Halfway along our slab table, the two table members need joining so that they bend together. They are parallel steel tubes, 100 mm wide and 50 mm high, with 2.5 mm walls and 5 mm corner radii, and their facing sides are 280 mm apart. Their tops are the table surface. Nothing may stand above it, because slabs slide over this spot.

If a 300 kg slab rests on one tube only, the tie may have to hand half of that, 1,500 N, across to the other. It also passes the 200 N grinding push straight through. It is permanent, wet and gritty. One per machine, 12 a year.

At worst, 1,500 N acts at one end with the other end held: 1,500 x 280 = 420 N m. A 100 x 50 x 2.5 mm tube laid flat takes that at about 34 MPa, so S235 is ample.

The 50 mm height matches the two tubes, which puts the top of the tie level with the table. Their 5 mm corner radii leave a groove along each joint, so the upper weld can lie below the surface instead of standing in the way of a slab. The 100 mm width spreads the joint along tubes that have thin walls to pull on.

It is sawn square to 280 mm and welded all round, which shuts out water, then painted. It has no other features.

CAD program (CadQuery, mm):

```python
"""Table tie, drawn on end: its length runs up Z from 0, and its 50 mm height lies along Y. TABLE_Y holds the centre lines of the two table tubes."""

import cadquery as cq

TUBE_W, TUBE_H, TUBE_WALL, TUBE_R = 100, 50, 2.5, 5
TABLE_Y = (50, 430)
FRAME_TUBE = (TUBE_W, TUBE_H, TUBE_WALL, TUBE_R)
TABLE_TIE = FRAME_TUBE, TABLE_Y[1] - TABLE_Y[0] - TUBE_W


def tube(section, length):
    w, h, wall, r = section
    bore = (
        cq.Workplane("XY")
        .rect(w - 2 * wall, h - 2 * wall)
        .extrude(length)
        .edges("|Z")
        .fillet(r - wall)
    )
    return cq.Workplane("XY").rect(w, h).extrude(length).edges("|Z").fillet(r).cut(bore)


result = tube(*TABLE_TIE)
```
